- Two upright hoops on a marking robot carry a survey receiver. This piece holds their crowns apart and makes them act together.
- Datum: midway between the crowns, on their common level. The crowns are 25 mm tubes of 6061, with their axes at y = -48 and +48 mm, square to this piece.
- A flat plate lies on top of the crowns and a bracket against their undersides, so nothing may stand above or below the crowns.
- Loads, at 3 g fore and aft: the receiver's 1.5 kg, 107 mm above the datum, which is 4.7 N m; and the bracket with the spray tool that hangs from it, about 3.5 kg with a full can, some 260 mm below the datum, which is 27 N m the other way. Two such pieces share them.
- Stands in the rain.
- Quantity: 600 a year.

Strength hardly matters here: even without the receiver's relief, the tool's half share of 13.5 N m on a 25 × 2 tube, with its 770 mm³, is 18 MPa, and 6061 yields at about 100 MPa beside a weld. What counts is a joint that keeps the crowns square and stays between the plate above and the bracket below. A tube of the crowns' own diameter just fills that height and gives a long weld round each end.

It is 6061-T4, like the crowns, sawn 82 mm long. Each end is coped to 12.5 mm radius about the crown's axis. The saw cut stops 7 mm short of that axis, so the cope keeps blunt lands instead of thin horns.

Both ends are closed by the welds. A 3 mm hole in the middle of the underside vents the tube while it is welded, and faces away from the rain.

The model, in CadQuery:

```python
"""Hoop tie."""

import cadquery as cq

TUBE_D = 25
TUBE_WALL = 2
COPE_LAND = 7  # a coped end stops this far short of the other tube's axis
VENT_D = 3
HOOP_PITCH = 96

tie = (
    cq.Workplane("XZ")
    .circle(TUBE_D / 2)
    .circle(TUBE_D / 2 - TUBE_WALL)
    .extrude(HOOP_PITCH / 2 - COPE_LAND, both=True)
)

hoops = (
    cq.Workplane("YZ")
    .pushPoints([(-HOOP_PITCH / 2, 0), (HOOP_PITCH / 2, 0)])
    .circle(TUBE_D / 2)
    .extrude(TUBE_D, both=True)
)
vent = cq.Workplane("XY").circle(VENT_D / 2).extrude(-TUBE_D)

result = tie.cut(hoops).cut(vent)
```
